This part closes the rear opening of a heated bath. Pump, heater and sensors hang from it, and the control head stands on it.

Coordinates in mm from the pump shaft's axis: x right, y forward, seen from the rear.

- Deck opening: x ±62, y −79 to 51. M4 deck studs: (±84, −103), (±84, 49).
- Head: M4 studs at (±66, −99.5), (±66, 50.5); footprint x ±76, y −109.5 to 60.5; chassis 23 above the part.
- Shaft 12 across; its vapour seal's lip runs on the part at 17.4 diameter.
- Pump posts, M4: (0, 34), (±35.5, −27.5).
- Two 12.7 tubes bend down to (±9, −35), and cross the part 0.4 further out and 0.45 further back.
- Heater glands M10: (−51, −42), (−51, 8). Sensor glands M8: (−50, 37), (51, 32), (44, −46).
- Gas tube 3.2: (−57, −73). Cable sleeve 10: (53, −100).
- Open bath begins at y 78; screen its steam from the head's underside.
- −20 to 200 °C; water, glycol, silicone oil.
- 1,500 yearly.

Everything that enters the bath here passes through one sheet, so one laser program places all the holes true to each other. The sheet is 1.5 mm 304 stainless, which bears the hot vapour and can be welded to the tubes and studs. It is passivated after welding.

The front edge is folded up as a steam shield, 22.5 mm high overall. It ends 2 mm below the chassis, so it screens the gap under the head without touching the chassis.

The shaft's hole is 15 mm. That leaves 1.5 mm round the shaft, and still leaves metal under the seal's lip at 17.4 mm.

The tubes are not yet upright where they cross the plate. Their holes are therefore 14 mm and sit 0.4 mm outward and 0.45 mm rearward of the vertical runs.

The head's studs stand about 18 mm from the deck's, so its weight has a short way to go through thin sheet.

The part in build123d (millimetres):

```python
"""Mounting plate. The pump shaft's axis stands at x 0, y -49 here; z counts up from the plate's underside."""

import math
from itertools import pairwise
from build123d import *

CLEAR_M4 = 4.5
HARNESS = (53, -149)
SLEEVE_HOLE = 10.3
PLATE_X, PLATE_REAR, PLATE_FRONT, PLATE_T, SHIELD_H = 96, -166, 14.5, 1.5, 22.5
PLATE_STUDS = [(x, y) for x in (-84, 84) for y in (-152, 0)]
PIPE_D = 12.7
PURGE_D = 3.2
PURGE = (-57, -122)
CASING_Y, SHAFT_OFF, CONDUIT_X, CONDUIT_OFF = -56, 7, 9, -28  # the shaft runs off centre, so that the chambers widen toward the tubes
SHAFT_Y, CONDUIT_Y = CASING_Y + SHAFT_OFF, CASING_Y + CONDUIT_OFF
POST_CIRCLE = 41
POSTS = [(POST_CIRCLE * math.cos(math.radians(a)), POST_CIRCLE * math.sin(math.radians(a))) for a in (90, 210, 330)]
SHAFT_D = 12
HEATER_COIL = 51
HEATER_LEGS = [(-HEATER_COIL, -91), (-HEATER_COIL, -41)]
PROBE, BULB, FLOAT = SENSORS = [(-50, -12), (51, -17), (44, -95)]
DOWN = (Align.CENTER, Align.CENTER, Align.MAX)
CUT = Mode.SUBTRACT
SIDES = (-1, 1)


def moved(spots, x=0, y=0):
    return [(u + x, v + y) for u, v in spots]


def folded(t, *outside):
    """Section of bent sheet whose outside runs anticlockwise through these corners; the inner radius is t."""
    start, *ahead = map(Vector, outside)
    with BuildSketch() as section:
        with BuildLine():
            for corner, end in pairwise(ahead):
                back, on = (start - corner).normalized(), (end - corner).normalized()
                reach = 2 * t / math.tan(math.radians(back.get_angle(on) / 2))
                Line(start, corner + back * reach)
                start = corner + on * reach
                RadiusArc(corner + back * reach, start, -2 * t)
            Line(start, end)
            offset(amount=t, side=Side.LEFT)
        make_face()
    return section.sketch


def holes(plane, spots, d, depth):
    """Holes in the piece being built, from the plane inward."""
    with Locations(plane), Locations(*spots):
        Cylinder(d / 2, depth, align=DOWN, mode=CUT)


t, top = PLATE_T, Plane.XY.offset(PLATE_T)
with BuildPart() as plate:
    with BuildSketch(Plane.YZ):  # the front turns up as a steam shield
        add(folded(t, (PLATE_REAR, 0), (PLATE_FRONT, 0), (PLATE_FRONT, SHIELD_H)))
    extrude(amount=PLATE_X, both=True)
    chamfer(plate.edges().filter_by(Axis.Y).group_by(Axis.Z)[-1], 13)
    fillet(plate.edges().filter_by(Axis.Z).group_by(Axis.Y)[0], 2)
    holes(top, PLATE_STUDS + moved(POSTS, y=CASING_Y), CLEAR_M4, t)
    holes(top, [(s * (CONDUIT_X + 0.4), CONDUIT_Y - 0.45) for s in SIDES], PIPE_D + 1.3, t)  # the tubes pass in the ends of their bends
    holes(top, [(0, SHAFT_Y)], SHAFT_D + 3, t)
    holes(top, HEATER_LEGS, 10.3, t)
    holes(top, SENSORS, 8.3, t)
    holes(top, [PURGE], PURGE_D + 0.2, t)
    holes(top, [HARNESS], SLEEVE_HOLE, t)

result = plate.part
```
